A steel sleeve case for a bench or panel instrument is open underneath between two lips. The floor closes that gap and guides the chassis, which slides in from the front.

Places: x from the middle, y back from the case's front edge, z up from its underside.

- Lips: z 0 to 1 mm, from x = ±63.5 out to side walls at ±95, inner bend radius 1.2. The rear frame's inside face is at y = 222.
- Chassis runners: 1 mm thick, inner faces at x = ±90, standing at z = 2. They are flat from y = 0 to 209.5; their rear ends then rise 4 mm.
- The chassis may enter 2.5 mm off centre and must end within 0.5 mm.
- Threads for M3 foot screws from below at x = ±72, y = 35 and 185.
- Nothing above z = 6.
- Load: the unit's weight, up to 34 N.
- Earthed through the case; rooms at 0 to 40 °C.
- 1,500 a year.

The lips end at z = 1 and the runners stand at z = 2, so the floor is 1 mm sheet. I punch it from DC01 steel on a turret press and spot weld it to the lips before powder coating, which gives the earth path bare metal.

At 186 mm wide it overlaps each lip by 29.5 mm and stops 0.8 mm short of the bends. The runners stand over the lips, so the weight doesn't bend the open span. Its 222 mm length meets the rear frame.

Four raised cones centre the chassis. Each is 3 mm high with 45 degree flanks, and its foot ends 0.3 mm from a runner. A chassis 2.5 mm off centre meets the flank no more than 2.2 mm up, still below the top, and is pushed back to the middle. The runners' raised ends clear the cones on the way in. At y = 18 and 202 the cones lie beside the runners' flat part.

Four 4.2 mm holes take pressed M3 nuts for the feet.

CAD program (CadQuery, mm):

```python
"""Case floor. Here z = 0 is the floor's own underside, 1 mm above the case's."""

import cadquery as cq

STEEL = 1
CLINCH_HOLE = 4.2
CASE_L = 223
FLOOR_W = 186
DIMPLE_D, DIMPLE_H, DIMPLE_Y, RUNNER_PLAY = 8, 3, (18, 202), 0.3  # cones in the floor lead the tray's runners to the middle
FEET = [(x, y) for x in (-72, 72) for y in (35, 185)]  # from the case's front edge
TRAY_W = 182
DIMPLES = [(side * (TRAY_W / 2 - STEEL - RUNNER_PLAY - DIMPLE_H - DIMPLE_D / 2), y) for side in (-1, 1) for y in DIMPLE_Y]

cone = cq.Solid.makeCone(DIMPLE_D / 2 + DIMPLE_H, DIMPLE_D / 2, DIMPLE_H)
dimples = cq.Workplane("XY").pushPoints(DIMPLES).eachpoint(lambda loc: cone.moved(loc))

floor = (
    cq.Workplane("XY")
    .box(FLOOR_W, CASE_L - STEEL, STEEL, centered=(True, False, False))
    .faces(">Z")
    .workplane(origin=(0, 0, 0))
    .pushPoints(FEET)
    .hole(CLINCH_HOLE)
    .union(dimples.translate((0, 0, STEEL)))
    .cut(dimples)
)

result = floor
```
